Collapsing vapour can erode the blades of a liquid ring vacuum pump, so outside air is bled into its cells. This part carries the air across the discharge chamber, from the cover to the port plate.

Distances run along one axis, from the plate's face toward the cover.
- Plate: a Ø12 H7 seat, 6 mm deep, with a 3 mm orifice in its floor. The part stays in the plate.
- Cover: a Ø12 bore from 25.2 to 46.6 mm, its mouth chamfered 1 mm. Plate and cover are joined and parted along the axis.
- The orifice alone must set the air flow.
- Gas and water in the chamber, at up to 4 bar on test, must not enter the air passage.
- A valve stands close by: between plate and cover, keep within Ø20.
- Surroundings: water and non-aggressive wet gas, up to 80 °C.
- Quantity: 3,000 a year.

One end has to stay put and the other has to slide, so the two are sized differently. The part is turned from thick-walled stainless 304 tube, which resists rust in wet gas; its Ø14 middle stays as drawn.

The foot is Ø12.04 and 6 mm long, a press fit in the plate. The shoulder behind it rests on the plate's face, sets the depth and takes the push when the cover slides on.

The far end is Ø11.9, to slide in the Ø12 bore. Its groove, 37 mm from the plate, is 12 mm inside that bore. With a root of 9.6 mm it leaves 1.2 mm for a 1.5 mm O-ring, a squeeze of 20%. The tip tapers to Ø10.8 to find the bore. The Ø14 body stops 2.2 mm short of the cover, so it can't hold the plate off its seat.

The 6 mm passage has 28 mm² against the orifice's 7, so the orifice governs the flow.

The model, in build123d:

```python
"""Cavitation tube. Pressed into the port plate.
z runs toward the cover from the end of the foot, so the plate's face is at z = 6."""

import math
from build123d import *

DRILL_POINT = math.tan(math.radians(20)) / 2                      # of a 140 degree drill, in diameters
TUBE_D, TUBE_BORE, TUBE_L, TUBE_SEAT, TUBE_GROOVE = 12, 6, 49, 6, 43
TUBE_PRESS = 0.04
TUBE_PLAY = 0.1
O_RING_GROOVE = (9.6, 2.1)
TUBE_BODY_D = 14
TUBE_BODY_END = 29
AFT = (1, 0, 0)
UP = (0, 0, 1)


def outline(points, plane=Plane.XY):
    """A face through corners (u, v) or (u, v, radius)."""
    if sum(a[0] * b[1] - a[1] * b[0] for a, b in zip(points, [*points[1:], points[0]])) < 0:
        points = points[::-1]
    with BuildSketch(plane) as face:
        Polygon(*[p[:2] for p in points], align=None)
        for p in points:
            if len(p) > 2:
                fillet(face.vertices().sort_by_distance((*p[:2], 0))[0], p[2])
    return face.sketch


def turn_z(points, at=(0, 0), mode=Mode.ADD):
    """Revolves corners (r, z) about the upright line through x, y."""
    revolve(outline(points, Plane((*at, 0), x_dir=AFT, z_dir=(0, -1, 0))), Axis((*at, 0), UP), mode=mode)


def bore(at, along, d, depth, point=False):
    """A hole from a face, flat-bottomed or ending in the drill's point."""
    mouth = Plane(at, z_dir=along)
    section = outline([(0, 0), (d / 2, 0), (d / 2, depth), (0, depth + DRILL_POINT * d * point)], Plane(at, x_dir=mouth.x_dir, z_dir=-mouth.y_dir))
    revolve(section, Axis(at, along), mode=Mode.SUBTRACT)


def to_axis(profile):
    return [(profile[0][0], 0), *profile, (profile[-1][0], 0)]


def ring(inside, outside, thick):
    with BuildPart() as part:
        with BuildSketch():
            Circle(outside / 2)
            Circle(inside / 2, mode=Mode.SUBTRACT)
        extrude(amount=thick)
    return part.part


TUBE_FOOT = [(0, TUBE_D / 2 - 0.3), (1, (TUBE_D + TUBE_PRESS) / 2), (TUBE_SEAT, (TUBE_D + TUBE_PRESS) / 2), (TUBE_SEAT, TUBE_BODY_D / 2)]
TUBE_STEM = [(TUBE_L, TUBE_D / 2 - 0.6), (TUBE_L - 1.5, (TUBE_D - TUBE_PLAY) / 2), (TUBE_BODY_END, (TUBE_D - TUBE_PLAY) / 2), (TUBE_BODY_END, TUBE_BODY_D / 2)]

root, wide = O_RING_GROOVE
with BuildPart() as tube:
    turn_z([(r, z) for z, r in to_axis(TUBE_FOOT + TUBE_STEM[::-1])])
    with Locations((0, 0, TUBE_GROOVE - wide / 2)):
        add(ring(root, TUBE_D, wide), mode=Mode.SUBTRACT)
    bore((0, 0, 0), UP, TUBE_BORE, TUBE_L)

result = tube.part
```
